The ride height of a sprung cart is set by hand at each strut. The part wanted is the adjustable upper stop for the coil spring.

- It moves along a damper body threaded M28 x 1.5.
- The spring below it is 44 mm outside, of 5 mm wire, and must stay centred on the damper.
- Largest spring force: 640 N.
- A mechanic turns it with a common hook spanner, from whichever side is open.
- Once set, it must not creep through vibration. The lock must be released with a hand tool and not damage the damper's thread.
- Clear radius around the damper's axis: 34 mm.
- Dusty indoor use; 400 a year.

It is a round, threaded part, so it is turned from 6061-T6 bar and anodised black. The flange is 50 mm across and 8 mm thick, wide enough to cover the 44 mm spring and still inside the 34 mm radius.

Below the flange a spigot of 33.4 mm reaches 4 mm into the spring. The spring's inside is 34 mm, so it is centred with 0.3 mm of play a side. The thread runs through flange and spigot, 12 mm in all, which is plenty for 640 N on a 28 mm thread.

Six notches, 5 mm wide and 2 mm deep, take the hook spanner. With one every 60°, some notch always faces the open side. Their floors are flat, so a spanner's square nose 4 mm wide enters the full 2 mm. On a round floor, with a radius of 2.5 mm, it would enter only 1 mm and could slip.

A radial M4 hole midway between two notches takes a set screw. One with a nylon tip locks the collar without marking the damper's thread. Its key needs more than the 9 mm left beside the flange on a closed side, so each setting must end with the screw facing the open side; a whole turn moves the collar 1.5 mm.

The part in CadQuery (millimetres):

```python
"""Preload collar. Tapped M28 x 1.5; the spring bears on z = 0."""

import cadquery as cq

LEAD_IN = 0.5
DAMPER_D = 28
COLLAR_D = 50
COLLAR_H = 8
COLLAR_SPIGOT_D = 33.4
COLLAR_SPIGOT_H = 4
NOTCHES, NOTCH_W, NOTCH_DEEP = 6, 5, 2  # for a hook spanner
SET_SCREW_TIP = 1

collar = (
    cq.Workplane("XY")
    .circle(COLLAR_D / 2)
    .extrude(COLLAR_H)
    .edges("%CIRCLE")
    .chamfer(LEAD_IN)
    .faces("<Z")
    .workplane()
    .circle(COLLAR_SPIGOT_D / 2)
    .extrude(COLLAR_SPIGOT_H)
    .faces("<Z")
    .workplane()
    .hole(DAMPER_D)
)

notches = (
    cq.Workplane("XY")
    .polarArray(COLLAR_D / 2 - NOTCH_DEEP + NOTCH_W, 0, 360, NOTCHES)
    .rect(2 * NOTCH_W, NOTCH_W)  # flat floors, for the spanner's square nose
    .extrude(COLLAR_H)
)

set_screw = (
    cq.Workplane("XZ", origin=(0, DAMPER_D / 2 - SET_SCREW_TIP, COLLAR_H / 2))
    .circle(4 / 2)  # M4
    .extrude(-COLLAR_D)
)

result = collar.cut(notches).cut(set_screw)
```
